We need the cap for the on/off key of a window cleaning robot. It sits on a small switch and passes a finger's push to it.

Let z=0 be the top of the switch's head, on the common axis. The head is 2.4 mm square and 3 mm tall, standing on a wider neck. It moves 0.25 mm at 3.4 N, and the thin board under it may bend a further 0.5 mm. Around the cap is a fixed bezel: its bore is 13.1 mm across at the foot, slightly wider above, and its rim is at z=3.5. At z=1.3 a ledge narrows the bore to 8 mm. The cap must stay on when the machine is turned over, and a hard push must not end in the switch. Expect damp fingers and 0 to 40 °C. We build 100,000 machines a year, with one cap each.

The switch needs only 0.25 mm, so the cap must find a hard stop soon after the click. Its skirt ends at z=1.9, 0.6 mm above the ledge. The switch clicks, the board gives 0.35 mm more, and then the bezel takes the push.

It is moulded in ABS, 12.6 mm across, which leaves 0.25 mm to the bore at the ledge. The top stands 0.8 mm above the bezel's rim, so a finger finds it. A central stem, 5.4 mm across at its foot, passes through the 8 mm ledge and ends 0.4 mm above the switch's neck. Its square socket holds the cap on the head by friction. A plain socket 0.09 mm smaller than the head would be too tight: 0.09 mm on 2.4 mm is 3.8%, the closed stem would have to stretch by most of it, and ABS yields at about 2%. The stem could split, and the force that pushes the cap on goes through the switch. So the socket is 2.5 mm square, 0.05 mm clear of the head all round, with a sharp ridge 0.08 mm high down the middle of each side. That leaves 2.34 mm between facing ridges, and only their tips are crushed, by 0.03 mm each. The ridges start 0.5 mm above the stem's foot, so the head is already in the socket when it meets them.

The top is 1.4 mm thick and the skirt 1.2 mm. A tapered 2 mm core runs up the stem from the socket, so that no solid lump lies behind the visible face. The stem's wall is still about 1.8 mm thick where it meets the 1.4 mm top, and about 0.8 mm would be safe. A faint ring can therefore sink into the face, and the mould needs a fine spark texture there to hide it. The model doesn't have this texture yet.

The part in OpenSCAD (millimetres):

```openscad
// Button. After the click the thin board gives, until the skirt lands in the bezel; z = 0 is the top of the switch's square head.

$fn = 96;
eps = 0.01;

RIB = 1.2;
DRAFT = 1;
SEAT_Z = 69.8;
CAP_D = 12.6;
CAP_TOP = 71.8;
STOP_DEPTH = 1;
CAP_STROKE = 0.6;
KEY_Z = 59.4;
KEY_T = 0.8;
KEY_TOP = KEY_Z + KEY_T;
SWITCH_H = 7.3;
SWITCH_SQ = 2.4;
SOCKET_SQ = SWITCH_SQ + 0.1;  // clear of the switch's head
RIDGE_H = 0.08;  // crush ridges in the socket grip the head; they end short of its mouth
RIDGE_L = 2.1;

head = KEY_TOP + SWITCH_H;
top = CAP_TOP - head;
skirt = SEAT_Z - STOP_DEPTH + CAP_STROKE - head;
r = CAP_D / 2;

// Arc of the given radius that rounds corner b, on the way clockwise from a to c.
function rounded(a, b, c, radius, steps = 24) =
    let (
        u = (b - a) / norm(b - a),
        v = (c - b) / norm(c - b),
        n1 = [-u[1], u[0]],
        n2 = [-v[1], v[0]],
        centre = b - radius * (n1 + n2) / (1 + n1 * n2),
        from = atan2(n1[1], n1[0]),
        to = atan2(n2[1], n2[0])
    )
    [for (i = [0:steps])
        let (t = from + (to - from) * i / steps)
        centre + radius * [cos(t), sin(t)]];

// Round core, d across at z = 0 and narrowing upward.
module core(d, h) {
    translate([0, 0, -eps])
        cylinder(h = h + eps, r1 = d / 2 + eps * tan(DRAFT), r2 = d / 2 - h * tan(DRAFT));
}

module body() {
    rotate_extrude()
        polygon(concat(
            [[0, top]],
            rounded([0, top], [r - 0.1, top - 0.2], [r, skirt], 0.8),
            [
                [r, skirt],
                [r - RIB, skirt],
                [r - RIB - 0.1, top - 1.4],
                [2.8, top - 1.4],
                [2.7, -2.6],
                [0, -2.6]
            ]
        ));
}

module socket() {
    difference() {
        translate([-SOCKET_SQ / 2, -SOCKET_SQ / 2, -3])
            cube([SOCKET_SQ, SOCKET_SQ, 3]);
        // a ridge down the middle of each side, rooted in the wall
        for (a = [0:90:270])
            rotate(a)
                translate([SOCKET_SQ / 2, 0, -RIDGE_L])
                    linear_extrude(RIDGE_L + eps)
                        polygon([[-RIDGE_H, 0], [RIDGE_H, -2 * RIDGE_H], [RIDGE_H, 2 * RIDGE_H]]);
    }
}

difference() {
    body();
    socket();
    core(2, top - 1.4);
}
```
